We need the through beam of a hanging robot's cross-shaped frame, ten a year. Measure from its middle.

- Two half beams, 20 mm square, butt against its sides at the middle. A 5 mm dowel runs level through the beam and 10 mm into each half beam.
- A shoulder unit hangs at 117.6 mm on each side of the middle, on opposite faces of the beam. Its axis lies 18.5 mm under the beam's lower edge. An 18 mm wide tenon on the unit reaches 3.5 mm in under that edge and 2 mm up, and sets the unit's place.
- Over each axis a 3 mm gauge pin must drop straight through.
- An arm 15 mm square swings on each axis, outward and up to 30° above level. It must clear the beam's end.
- Brackets and units are held by M3 sliding nuts for 6 mm slots.

Each drive gives up to 2.8 N m; a hand may push an arm's end, 135 mm beyond its axis, sideways with 150 N. Dry room.

Sliding nuts on both sides point to stock 20 x 20 slotted profile in 6063-T6. It is sawn to 260 mm, and only the seats and holes are machined.

The length follows from the raised arm. With the end 12.4 mm beyond the shoulder axis, the arm touches at about 36°. A beam 10 mm longer at each end would stop it at 25°.

Each seat is 18 mm wide and 2 mm high, cut from one half of the lower edge. The tenon's 3.5 mm bears on solid metal there, since the side wall is 4.5 mm thick before the lower slot's room begins. Both seats and the dowel's hole are milled from one end stop, so their spacing doesn't depend on the saw.

The 5 mm and 3 mm holes pass through the open slots and cut only the core. The hand's push gives at most 150 × 252.6 = 38 N m at the middle, under 60 MPa.

CAD program (CadQuery, mm):

```python
"""Long rail. x runs along it from one end, so its middle is at x = 130; z is up."""

import math
import cadquery as cq

SHOULDER_R = 117.6
RAIL, RAIL_CORNER, RAIL_BORE = 20, 1.5, 4.2
SLOT_MOUTH, SLOT, SLOT_LIP, SLOT_ROOM, SLOT_DEPTH, RAIL_WEB = 8.2, 6.2, 1.8, 11, 6.1, 1.5
LONG_RAIL = 260
DOWEL = 5
TENON_W = 18
HOUSED = 2
ZERO_PIN = 3  # with the arm level, a gauge pin drops through the rail into the hub, and the encoder's zero is taught


def rail_outline():
    """Corners of the profile's section."""
    half, floor = RAIL / 2, RAIL / 2 - SLOT_DEPTH
    web = RAIL_WEB / math.sqrt(2)
    flank = [(SLOT_MOUTH / 2, half), (SLOT / 2, half - (SLOT_MOUTH - SLOT) / 2), (SLOT / 2, half - SLOT_LIP),
             (SLOT_ROOM / 2, half - SLOT_LIP), (SLOT_ROOM / 2, SLOT_ROOM / 2 + web), (floor - web, floor)]
    side = [(half, half), *flank, *[(-x, y) for x, y in flank[::-1]]]
    return [(x * c - y * s, x * s + y * c) for c, s in ((1, 0), (0, 1), (-1, 0), (0, -1)) for x, y in side]


def rail(length):
    return (
        cq.Workplane("YZ")
        .polyline(rail_outline()).close()
        .moveTo(0, 0).circle(RAIL_BORE / 2)
        .extrude(length)
        .edges("|X and (<Y or >Y) and (<Z or >Z)")
        .fillet(RAIL_CORNER)
    )


def shoulder_seat():
    """What a rail loses over a shoulder's axis: the tenon's housing, on the -y side, and the zero pin's hole."""
    housing = (
        cq.Workplane("XY")
        .box(TENON_W, RAIL / 2, HOUSED, centered=(True, False, False))
        .translate((0, -RAIL / 2, -RAIL / 2))
    )
    pin = cq.Workplane("XY").circle(ZERO_PIN / 2).extrude(RAIL / 2, both=True)
    return housing.union(pin)


middle = (LONG_RAIL / 2, 0, 0)
dowel = cq.Workplane("XZ", origin=middle).circle(DOWEL / 2).extrude(RAIL / 2, both=True)
seat = shoulder_seat().translate((SHOULDER_R, 0, 0))

result = (
    rail(LONG_RAIL)
    .cut(dowel)
    .cut(seat.translate(middle))
    .cut(seat.rotate((0, 0, 0), (0, 0, 1), 180).translate(middle))
)
```
